Each of a drone's four lamps needs a part that carries two LEDs and cools them in the propeller's wash from above. Together they give off about 80 W of heat. The part may run 50 K above the air.

Datum: the middle of the plane on which two brackets stand, x along the arm, z up. The brackets are 4 mm thick, 36 wide, at x = ±38. The arm's underside is at z = 11.

- LEDs, 19 mm square, face down at x = ±18. Their M2 screws are at (±25.5, 7.5) and (±10.5, −7.5).
- A lens frame, 82 x 41, closes the underside. Screws at (±38, ±14.5) pass through into the brackets; two M2 at (0, ±17.8) end in this part.
- A 2.6 mm lead enters from above at (0, 8.5), in a grommet with a 4.2 mm hole and 5.4 mm lips. As the lamp tilts, the lead dips to z = 7 near y = 6, within 25 mm of the middle.

800 a year.

80 W over 50 K needs surface, and there are only 11 mm under the arm. Skiving gives thin, close fins in one piece with their base, so no joint resists the heat. 6063-T6 conducts well and cuts cleanly.

The base is 82 x 41 x 3 mm. On it stand 44 fins, 0.4 thick and 9 high at 1.5 mm pitch, which leaves 2 mm under the arm. With the base they have about 0.035 m². The wash must then carry off 80 / (0.035 × 50) = 46 W/m²K, which is to be tested.

Fins are left out at both ends for the brackets. Three are missing in the middle, where the 5.6 mm gap takes the grommet's lips. A round trough in the tips, 3.8 mm deep, keeps the fins about 2 mm from the dipping lead.

The LEDs' M2 holes lie centred under fins. They run 5.5 mm deep and only notch the fins' feet.

The model, in CadQuery:

```python
"""Lamp sink. z = 0 is the LEDs' face."""

import cadquery as cq

LAMP_L = 82
LAMP_W = 41
SINK_BASE = 3
FIN_T, FIN_H, FIN_PITCH, FINS = 0.4, 9, 1.5, 23  # pitches on each side of the middle
FIN_XS = [k * FIN_PITCH for k in range(-FINS, FINS + 1) if abs(k) > 1]  # 0.035 m2 in all; the lead lies in the middle gap
FIN_TROUGH, FIN_TROUGH_Y, FIN_TROUGH_DEEP = (46, 10), 5.8, 3.8  # in the fins' tips, on the +y side, 2 clear of the lead at the end of the swing
BRACKET_X = 38
DOME_X = 18
LAMP_END_SCREWS = [(x * BRACKET_X, y * 14.5) for x in (-1, 1) for y in (-1, 1)]
LAMP_MID_SCREWS = [(0, -17.8), (0, 17.8)]
LED_SCREW = 7.5
LED_SCREWS = [(side * (DOME_X + k * LED_SCREW), k * LED_SCREW) for side in (-1, 1) for k in (-1, 1)]
LED_SCREW_DEEP = 5.5  # each hole notches the foot of one fin
LAMP_WIRE_Y = 8.5
LAMP_WIRE_D = 4.2


def both(size):
    return (-size / 2, size / 2)


sink = (
    cq.Workplane("XY")
    .box(LAMP_L, LAMP_W, SINK_BASE, centered=(True, True, False))
    .faces(">Z")
    .workplane(origin=(0, 0, SINK_BASE))
    .pushPoints([(x, 0) for x in FIN_XS])
    .rect(FIN_T, LAMP_W)
    .extrude(FIN_H)
)

(run, d), trough_z = FIN_TROUGH, SINK_BASE + FIN_H - FIN_TROUGH_DEEP + FIN_TROUGH[1] / 2
sink = sink.cut(cq.Workplane("YZ", origin=(-run / 2, FIN_TROUGH_Y, trough_z)).circle(d / 2).extrude(run))
for x in both(run):
    sink = sink.cut(cq.Workplane("XY", origin=(x, FIN_TROUGH_Y, trough_z)).sphere(d / 2))

for spots, d, deep in (
    (LAMP_END_SCREWS, 2.2, SINK_BASE),
    (LAMP_MID_SCREWS, 2, SINK_BASE),
    (LED_SCREWS, 2, LED_SCREW_DEEP),
    ([(0, LAMP_WIRE_Y)], LAMP_WIRE_D, SINK_BASE),
):
    sink = sink.cut(cq.Workplane("XY").pushPoints(spots).circle(d / 2).extrude(deep))

result = sink
```
